A 15 kg battery in a driverless vehicle has to be held down, yet come out quickly for exchange. It is 306 mm wide, 102 fore and aft and 218 high, and stands in a 2 mm tray on a steel plate; the tray's lips reach 22 mm up the battery and hold it fore and aft. Measured from the battery's middle, the plate begins 16 mm behind it and has two M5 threads 39 mm behind, 167 mm to either side. A hand grip is sunk in the battery's top, from the middle to 30 mm ahead. A wiring panel stands 56 mm behind. Two 5 mm foam pads, 26 x 50 mm, go between battery and holder, centred 122 mm to either side. An emergency stop without a cart reaches 8 m/s², and mechanics work from above.

Two screws should free the battery, so one strap goes over it from side to side, with a foot at each end. It is 30 mm wide and lies 16 to 46 mm behind the battery's middle. There it starts level with the plate's edge, leaves the grip open and stays 10 mm off the panel. The screw holes are 8 mm off the strap's own middle, to meet the threads.

The top of the battery is 220 mm above the plate and the strap's underside 223.5, so the 5 mm pads are squeezed to 3.5 and keep it from rattling. The legs leave 0.5 mm on each side, and they take the sideways push that the tray does not.

Loads are small: 15 kg at 8 m/s² is 120 N. The tray's lips take that push, but it acts 87 mm above them and tips the battery with 10.4 N m, of which the weight holds 147 N x 51 mm = 7.5. In a stop from reverse the strap, whose middle is only 20 mm ahead of the battery's rear edge, takes the other 2.9 N m with 147 N. That is 74 N at each pad, 32.5 mm from its leg: at most 2.4 N m, or 120 MPa in a section of 30 x 2 mm, and DC01 yields at 140 or more. Laser-cut 2 mm DC01, bent and zinc plated, is enough.

The model, in CadQuery:

```python
"""Battery strap.

The origin is on top of the plate, under the strap's own middle, 31 mm behind the battery's; x points to the rear.
STRAP_X and the screws' x count from the vehicle's middle, which is 190 mm ahead of the battery's.
"""

import cadquery as cq

SIDES = (-1, 1)  # left, right; also front, rear
CLEAR = {3: 3.4, 4: 4.5, 5: 5.5, 6: 6.6}  # clearance holes
BEND_R = {1.5: 1.5, 2: 2, 3: 3, 4: 4, 5: 6, 6: 8}  # inside bend radius for each thickness
THIN = 2  # light brackets
BATTERY = (102, 306, 218)
FOAM_T = 3.5
STRAP_X, STRAP_W, STRAP_SCREW_AT = 221, 30, [(229, side * 167) for side in SIDES]

leg, foot, top = (BATTERY[1] + THIN + 1) / 2, STRAP_SCREW_AT[1][1] + 8, THIN + BATTERY[2] + FOAM_T + THIN / 2
inner, outer = leg - THIN / 2, leg + THIN / 2  # the faces of the legs


def inside_bend(edge):
    at = edge.Center()
    return abs(at.y) < foot - 1 and THIN / 2 < at.z < top


def outside_bend(edge):
    at = edge.Center()
    return abs(at.y) < foot - 1 and not THIN / 2 < at.z < top


strap = (
    cq.Workplane("YZ", origin=(-STRAP_W / 2, 0, 0))
    .polyline([
        (-foot, 0), (-inner, 0), (-inner, top - THIN / 2), (inner, top - THIN / 2), (inner, 0), (foot, 0),
        (foot, THIN), (outer, THIN), (outer, top + THIN / 2), (-outer, top + THIN / 2), (-outer, THIN), (-foot, THIN),
    ])
    .close()
    .extrude(STRAP_W)
)
strap = strap.edges("|X").filter(inside_bend).fillet(BEND_R[THIN])
strap = strap.edges("|X").filter(outside_bend).fillet(BEND_R[THIN] + THIN)

screws = (
    cq.Workplane("XY")
    .pushPoints([(x - STRAP_X, y) for x, y in STRAP_SCREW_AT])
    .circle(CLEAR[5] / 2)
    .extrude(THIN)
)

result = strap.cut(screws)
```
